- Closes a mains strip from below and backs its contacts. It stands on a table, indoors.
- Datum: plan centre at table level; x right, y back, z up.
- Upper shell: seam at z 16.5, outline 324 x 71 with bowed ends; rebate from 0.9 to 2.2 mm inside the outline, 2.15 high.
- Eight 2.9 x 13 screws into bosses that end at the seam: (−61.75, 23.25 and 108.25; 27.3), (−19.25 and 65.75; −23), (−151, ±19), (151, −19).
- Contact strips lie at z 2.5 along y 5.3 and 18.7.
- Six earth pins, pitch 42.5 from (−90.1, 4.9), each push 100 N onto a carrier plate with its underside at z 12.3.
- Two rails rest just above the seam, in front of y −11.
- Breaker, 22 x 23 x 13, centred on the seam at x −125.5, front at y −33.2, with an 11 mm neck 2 long and an 8.5 mm button; 50 N backward.
- Varistor, 22 x 17 x 9.5, centred at (−109, 12, 7.4).
- Cord guard's 11 mm hexagonal neck at the left end, on the seam.
- 100,000 a year; flame-retardant.

Most of the work here is holding other pieces at the right height, which one moulding in PC-ABS V0 does with ribs and posts on a 2 mm floor.

- Under each earth pin stands a hollow post, 5 mm across. Its top has 13.7 mm², so 100 N gives 7 MPa.
- Two low ribs rise to z 2.5 and back the contact strips against a plug's push.
- Cross ribs reach the seam and close the rail seats from below.
- Crossed ribs hold the breaker; one stands 2.5 mm up behind it to take the thumb's push.
- A notched rib cradles the varistor.
- The screws sit deep in hollow towers, 9.2 mm across, under a 2 mm seat. That leaves 11 mm of each 13 mm screw in the shell's boss.
- A lip 0.9 mm thick locates the shell, with gaps at the cord and the button.
- The sprue ends in a dimple 0.5 mm deep, so its stub stays off the table.

The part in CadQuery (millimetres):

```python
"""Base."""

import cadquery as cq
from math import cos, radians, sin, tan

LENGTH = 324
WIDTH = 71
END_R = 80
CORNER_R = 20
FOOT_R = 3
WALL, DRAFT, FINE_DRAFT = 2, 1, 0.5
SPLIT = 16.5
LIP, LIP_PLAY, LIP_HEIGHT, RIB, PLAY = 0.9, 0.2, 2, 1.3, 0.15
LIP_GAP, DIMPLE_D, DIMPLE, SPRUE_D = 15, 10, 0.5, 5
OUTLETS, PITCH, FIRST_X, ROW_Y, SOCKET_ANGLE = 6, 42.5, -83, 12, -45
HOLE_SPAN = 19
EARTH_OFFSET = 10
OUTLET_X = [FIRST_X + k * PITCH for k in range(OUTLETS)]
ROW_LENGTH = (OUTLETS - 1) * PITCH
ROW_X = FIRST_X + ROW_LENGTH / 2
HOLE_XY = HOLE_SPAN / 2 * cos(radians(SOCKET_ANGLE))
EARTH_PINS = [(x + EARTH_OFFSET * sin(radians(SOCKET_ANGLE)),
               ROW_Y - EARTH_OFFSET * cos(radians(SOCKET_ANGLE))) for x in OUTLET_X]
SWITCH_Y = -23
MASTER_X = FIRST_X - PITCH
BUTTON_D, BULGE_D, BULGE = 8.5, 20, 2.5
BREAKER = (22, 23, 13)
BREAKER_Y = -33.2
NECK_D = 11
NECK = 2
BACK_LUG = 5
VARISTOR = (22, 17, 9.5)
VARISTOR_Z = 7.4
LEAD = 5.5
CLEAR_D = 3.4
SEAT_D = 6.5
TOWER_D = 9.2
BOSS_Y = ROW_Y + 15.3
END_SCREW_X = 151
END_SCREW_Y = 19
GAP_X = [x + PITCH / 2 for x in OUTLET_X[:-1]]
BACK_SCREWS = [(x, BOSS_Y) for x in GAP_X[::2]]
CASE_SCREWS = [*BACK_SCREWS, *[(x, SWITCH_Y) for x in GAP_X[1::2]],
               (-END_SCREW_X, END_SCREW_Y), (-END_SCREW_X, -END_SCREW_Y), (END_SCREW_X, -END_SCREW_Y)]
CARRIER_Z = 13.8
PLATE_T = 1.5
POST_D = 5
UNDER_CARRIER = CARRIER_Z - PLATE_T
CLIP_Z = 2.5
SPINE_END = 5.5
RAIL_RIB_END = -9
GUARD_NECK = 11


def level(z):
    return cq.Workplane("XY", origin=(0, 0, z))


def plan(inset):
    """The outline of the case at the seam: straight sides and bowed ends."""
    return (
        cq.Sketch()
        .slot(LENGTH - 2 * END_R, 2 * (END_R - inset))
        .rect(2 * LENGTH, WIDTH - 2 * inset, mode="i")
        .vertices()
        .fillet(CORNER_R - inset)
    )


def lower_body(inset):
    narrowing = (SPLIT - inset) * tan(radians(DRAFT))
    return (
        cq.Workplane("XY")
        .placeSketch(
            plan(inset + narrowing).moved(cq.Location(cq.Vector(0, 0, inset))),
            plan(inset).moved(cq.Location(cq.Vector(0, 0, SPLIT))),
        )
        .loft()
        .faces("<Z")
        .edges()
        .fillet(FOOT_R - inset)
    )


def bulge():
    """One half of the swelling round the reset button."""
    return (
        cq.Workplane("XY", origin=(MASTER_X, -WIDTH / 2, SPLIT))
        .moveTo(BULGE_D / 2, 0.3)
        .spline([(BUTTON_D / 2, -BULGE)], tangents=[(-1, -0.4), (-1, -0.1)], includeCurrent=True)
        .lineTo(0, -BULGE)
        .lineTo(0, 0.8)
        .lineTo(BULGE_D / 2, 0.8)
        .close()
        .revolve(180, (0, 0), (0, 1))
    )


def ports():
    """The openings on the seam: for the guard's neck, and for the breaker's neck and button."""
    openings = (
        cq.Workplane("YZ", origin=(-LENGTH / 2 + 2 * WALL, 0, SPLIT))
        .polygon(6, (GUARD_NECK + 0.1) / cos(radians(30)))
        .extrude(-WIDTH)
    )
    for diameter, depth in ((NECK_D + 2 * PLAY, NECK + PLAY), (BUTTON_D + 0.5, WIDTH)):
        openings = openings.union(
            cq.Workplane("XZ", origin=(MASTER_X, BREAKER_Y, SPLIT)).circle(diameter / 2).extrude(depth)
        )
    return openings


def cradle():
    # Crossed ribs whose lugs hold the breaker sideways and take the push on its button
    wide, deep, high = BREAKER
    height = SPLIT - (high / 2 - 2.5) - WALL
    middle = level(WALL).center(MASTER_X, BREAKER_Y + deep / 2 + BACK_LUG - 1)
    across = middle.rect(wide + 4, RIB).extrude(height, taper=FINE_DRAFT)
    along = middle.rect(RIB, deep + 2).extrude(height, taper=FINE_DRAFT)
    breaker = (
        cq.Workplane("XY", origin=(MASTER_X, BREAKER_Y + deep / 2, SPLIT))
        .box(wide + 2 * PLAY, deep + 2 * PLAY, high)
    )
    return across.union(along).cut(breaker)


def earth_posts(foot, top, diameter):
    # Hollow posts that take the push on the earth pins
    bores = (
        level(top)
        .pushPoints(EARTH_PINS)
        .circle(diameter / 2 - RIB)
        .extrude(foot - top, taper=FINE_DRAFT)
    )
    return (
        level(foot)
        .pushPoints(EARTH_PINS)
        .circle(diameter / 2)
        .extrude(top - foot, taper=FINE_DRAFT)
        .cut(bores)
    )


def rail_ribs(root):
    # Cross ribs between the switches; those of the shell and the base meet at the seam and trap both rails
    length = WIDTH / 2 - WALL / 2 + RAIL_RIB_END
    return (
        level(root)
        .pushPoints([(x - PITCH / 2, RAIL_RIB_END - length / 2) for x in OUTLET_X])
        .rect(RIB, length)
        .extrude(SPLIT - root, taper=FINE_DRAFT)
    )


base = lower_body(0).union(bulge()).cut(lower_body(WALL))

# lip
lip = (
    level(SPLIT)
    .placeSketch(plan(LIP + LIP_PLAY))
    .extrude(LIP_HEIGHT)
    .cut(level(SPLIT).placeSketch(plan(WALL)).extrude(LIP_HEIGHT))
    .cut(
        level(SPLIT)
        .pushPoints([(-LENGTH / 2, 0), (MASTER_X, -WIDTH / 2)])
        .rect(LIP_GAP, LIP_GAP)
        .extrude(LIP_HEIGHT)
    )
)
base = base.union(lip).cut(ports()).union(cradle()).union(rail_ribs(WALL))

# a dimple keeps the stub of the sprue off the table
dimple = cq.Solid.makeCone(DIMPLE_D / 2, DIMPLE_D / 2 - DIMPLE, DIMPLE, cq.Vector(ROW_X, -DIMPLE_D / 2, 0))
stub = level(DIMPLE).center(ROW_X, -DIMPLE_D / 2).circle(SPRUE_D / 2).extrude(0.1 - DIMPLE)
cover = cq.Solid.makeCone(DIMPLE_D / 2 + WALL, DIMPLE_D / 2, DIMPLE, cq.Vector(ROW_X, -DIMPLE_D / 2, WALL))
base = base.cut(dimple).union(stub).union(cover)

# a notched rib holds the varistor under the end of the carrier
varistor_x = MASTER_X + LEAD + VARISTOR[0] / 2
varistor_rib = (
    level(WALL)
    .center(varistor_x, ROW_Y)
    .rect(RIB, VARISTOR[1] + 2 * WALL)
    .extrude(VARISTOR_Z - WALL, taper=FINE_DRAFT)
)
notch = (
    level(VARISTOR_Z - VARISTOR[2] / 2)
    .center(varistor_x, ROW_Y)
    .rect(2 * RIB, VARISTOR[1] + 2 * PLAY)
    .extrude(VARISTOR[2] / 2, taper=-DRAFT)
)
base = base.union(varistor_rib.cut(notch))

# ribs that back the contacts
contact_ribs = (
    level(WALL)
    .pushPoints([(ROW_X, ROW_Y - HOLE_XY), (ROW_X, ROW_Y + HOLE_XY)])
    .rect(ROW_LENGTH + 2 * (HOLE_XY + SPINE_END), RIB)
    .extrude(CLIP_Z - WALL)
)
base = base.union(contact_ribs).union(earth_posts(WALL, UNDER_CARRIER, POST_D))

# hollow towers for the screws
towers = level(WALL).pushPoints(CASE_SCREWS).circle(TOWER_D / 2).extrude(SPLIT - WALL, taper=FINE_DRAFT)
seats = level(0).pushPoints(CASE_SCREWS).circle(SEAT_D / 2).extrude(SPLIT - WALL, taper=FINE_DRAFT)
holes = level(SPLIT).pushPoints(CASE_SCREWS).circle(CLEAR_D / 2).extrude(-WALL)
base = base.union(towers).cut(seats).cut(holes)

result = base
```
